The ring finger of a man's prosthetic hand needs a soft outside over its hard nylon core, with the look and feel of a finger 82 mm long from the knuckle and about 17 mm thick. From the knuckle's hinge (x to the tip, y toward the palm) the 8 mm thick core runs through (25.6, -6.5), (37.9, -10.1), (59.1, -7.7) and (74.9, -2.2) mm, with radii of 4.9, 4.2, 3.5 and 2.6 mm, and may be pierced by small holes; a stretchy sleeve with a 0.7 mm wall covers the root up to x = 39 mm and must hold there, yet come off for service. A spring closes this finger with only about 2 N at the pad, but it meets knocks, sweat and dirt every day, on 250 hands a year.

The cover must yield round objects and stay on its core, so I press silicone directly round the core. A two-part grade that cures at 60 °C spares the nylon.

Adhesion alone would let the tip peel. The silicone therefore flows through two 2 mm holes in the core, at x = 59 and 75 mm, and ties both sides together. About 4 mm of soft material lies on each side of the core up to x = 70 mm, and a little more lies ahead of its tip. Beside the tip it is thinner: 2.8 mm at the outer hole, and only about 1.5 mm over the edges of the core's end, where a knock is felt most.

The finger's full shape starts just past x = 39 mm. Behind that the cover continues to x = 34 mm but is 0.7 mm lower all round, so the sleeve lies flush with the skin. A groove, another 0.7 mm deep at x = 36.6 mm, takes a bead in the sleeve's cuff. The cuff is to hold by stretch, without glue, so that the sleeve can be pulled off. As drawn, though, the inside of the sleeve is still the same size as this seat: the cuff would sit unstretched, and only the bead would hold it. I therefore ask the sleeve's designer to mould cuff and bead 0.4 mm smaller all round, inside and out, which stretches them by about 5% on the seat. A seat 0.4 mm larger would stretch them too, but would lift the cuff proud of the skin by as much.

CAD program (CadQuery, mm):

```python
"""Ring cover."""

import math
import cadquery as cq

LENGTH, GIRTH = 82, 0.93
FINGER_LENGTH, SEAM_GAP, FINGER_SEAM = 93, 0.5, 39
SLEEVE_WALL, SLEEVE_FOLD, SLEEVE_PITCH, SLEEVE_BEAD = 0.7, 2.8, 4.8, 0.7  # the folds lie on the palm's side
FINGER_ROWS = [(2, -8.5, 8, -8.5, 8.5, 2.4), (14, -13.5, 6.5, -9, 9, 2.4), (28, -16.5, 1.5, -8.5, 8.5, 2.3), (43, -20.5, -1.5, -9.3, 9.3, 2.3),
               (56, -18.5, -2, -9, 9, 2.3), (70, -15.5, 0, -8.7, 8.7, 2.3), (80, -12, 2.5, -8.2, 8.2, 2.2), (87, -8.3, 3.6, -6.8, 6.8, 2.1), (91, -5, 3.2, -4.5, 4.5, 2),
               (92.6, -2.4, 2, -2.3, 2.3, 2), (93, -0.7, 0.9, -0.8, 0.8, 2)]
CORE_LINE = [(29, -7.4, 5.3), (43, -11.5, 4.5), (67, -8.7, 3.8), (85, -2.5, 2.8)]  # x, y, radius
CORE_THICK, CORE_KEY = 8, 2


def polar(r, angle, centre=(0, 0)):
    x, y, *_ = centre
    return x + r * math.cos(math.radians(angle)), y + r * math.sin(math.radians(angle))


def web(a, b):
    """Two circles (x, y, radius) and what lies between their tangents."""
    way = math.degrees(math.atan2(b[1] - a[1], b[0] - a[0]))
    side = math.degrees(math.acos((a[2] - b[2]) / math.dist(a[:2], b[:2])))
    near = [polar(a[2], way + turn, a) for turn in (side, 180, -side)]
    far = [polar(b[2], way + turn, b) for turn in (-side, 0, side)]
    return (
        cq.Workplane("XY")
        .moveTo(*near[0])
        .threePointArc(near[1], near[2])
        .lineTo(*far[0])
        .threePointArc(far[1], far[2])
        .close()
        .val()
    )


def section(x, y0, y1, z0, z1, n, mid):
    """The outline across X at x: y0 to y1 wide at height mid, z0 to z1 high. n: 2 an ellipse, 3 full, 6 nearly square."""
    y, half, edges = (y0 + y1) / 2, (y1 - y0) / 2, []
    for high in (z1 - mid, z0 - mid):
        turns = [k * math.pi / 400 for k in range(401)]
        rise = [abs(math.sin(t)) ** (2 / n) if 0 < k < 400 else 0 for k, t in enumerate(turns)]
        fine = [complex(y + half * math.copysign(abs(math.cos(t)) ** (2 / n), math.cos(t)), mid + high * r) for t, r in zip(turns, rise)]
        run = [0]
        for a, b in zip(fine, fine[1:]):
            run.append(run[-1] + abs(b - a))
        points = [fine[0]]
        for k in range(1, 12):
            s = run[-1] * k / 12
            i = sum(r <= s for r in run) - 1
            points.append(fine[i] + (fine[i + 1] - fine[i]) * ((s - run[i]) / (run[i + 1] - run[i])))
        points.append(fine[-1])
        ways = [cq.Vector(0, 0, way * math.copysign(run[-1] / 12, high)) for way in (1, -1)]
        edges.append(cq.Edge.makeSpline([cq.Vector(x, p.real, p.imag) for p in points], tangents=ways, parameters=list(range(13)), scale=False))
    return cq.Wire.assembleEdges(edges)


def even(rows):
    """Rows at even steps, on curves that pass through the given ones and never overshoot them: a loft through uneven sections bulges."""
    steps = [math.hypot(b[0] - a[0], max(abs(v - u) for u, v in zip(a[1:5], b[1:5]))) for a, b in zip(rows, rows[1:])]
    rates = [[(v - u) / h for u, v in zip(a, b)] for a, b, h in zip(rows, rows[1:], steps)]
    slopes = [rates[0], *([2 * p * q / (p + q) if p * q > 0 else 0 for p, q in zip(a, b)] for a, b in zip(rates, rates[1:])), rates[-1]]
    out, count = [], min(max(round(sum(steps) / min(steps) / 2), 14), 36)
    for i in range(count):
        s, k = i * sum(steps) / (count - 1), 0
        while k < len(steps) - 1 and s > steps[k]:
            s, k = s - steps[k], k + 1
        t, h = s / steps[k], steps[k]
        out.append([(1 + 2 * t) * (1 - t) ** 2 * a + t * (1 - t) ** 2 * h * p + t * t * (3 - 2 * t) * b + t * t * (t - 1) * h * q
                    for a, b, p, q in zip(rows[k], rows[k + 1], slopes[k], slopes[k + 1])])
    return out


def finger_rows():
    k, rows = LENGTH / FINGER_LENGTH, []
    for x, y0, y1, z0, z1, n in FINGER_ROWS:
        middle, half = (y0 + y1) / 2 * k, (y1 - y0) / 2 * GIRTH
        rows.append((x * k, middle - half, middle + half, z0 * GIRTH, z1 * GIRTH, n, 0))
    return rows


def finger_ring(x, back, front, half, n, mid):
    plane = cq.Plane(origin=(0, 0, 0), xDir=(1, 0, 0), normal=(0, 1, 0))
    return section(x, -half, half, back, front, n, mid).moved(cq.Location(plane))


def finger_section(x, inset=0.0, palmar=0.0):
    """The finger's outline at x, that much smaller all round and that much fuller on the palm's side."""
    rows = even(finger_rows())
    a, b = next((a, b) for a, b in zip(rows, rows[1:]) if x < b[0])
    _, y0, y1, _, half = (u + (v - u) * (x - a[0]) / (b[0] - a[0]) for u, v in zip(a[:5], b[:5]))
    return finger_ring(x, y0 + inset, y1 - inset + palmar, half - inset, a[5], (y0 + y1) / 2)


def core_blank():
    """The curved core from its middle on. The soft cover keys through two holes near its tip."""
    k = LENGTH / FINGER_LENGTH
    line = [(x * k, y * k, r * GIRTH) for x, y, r in CORE_LINE]
    profile = cq.Sketch()
    for a, b in zip(line, line[1:]):
        profile = profile.face(web(a, b))
    profile = (
        profile.clean()
        .push([circle[:2] for circle in line[-2:]])
        .circle(CORE_KEY / 2, mode="s")
        .reset()
    )
    return cq.Workplane("XY").placeSketch(profile).extrude(CORE_THICK / 2, both=True)


def finger_skin():
    """The finger's outside from the seam at its middle joint on, and behind that the seat of the sleeve."""
    seam, step = FINGER_SEAM, SLEEVE_PITCH / 2
    thicker = SLEEVE_WALL * (math.hypot(1, SLEEVE_FOLD / step) - 1)
    # The sleeve's cuff and bead are to be moulded 0.4 smaller all round, and stretch onto this seat
    seat = [
        finger_section(seam - 2 * step, SLEEVE_WALL, 0.3 - thicker),
        finger_section(seam - step, SLEEVE_WALL + SLEEVE_BEAD),
        finger_section(seam, SLEEVE_WALL),
        finger_section(seam + 2 * SEAM_GAP, SLEEVE_WALL),
    ]
    outside = cq.Solid.makeLoft([section(*row) for row in even(finger_rows())])
    behind = cq.Workplane("YZ", origin=(seam + SEAM_GAP, 0, 0)).rect(100, 100).extrude(-60)
    return (
        cq.Workplane(obj=outside)
        .cut(behind)
        .union(cq.Workplane(obj=cq.Solid.makeLoft(seat, True)))
    )


result = finger_skin().cut(core_blank())
```
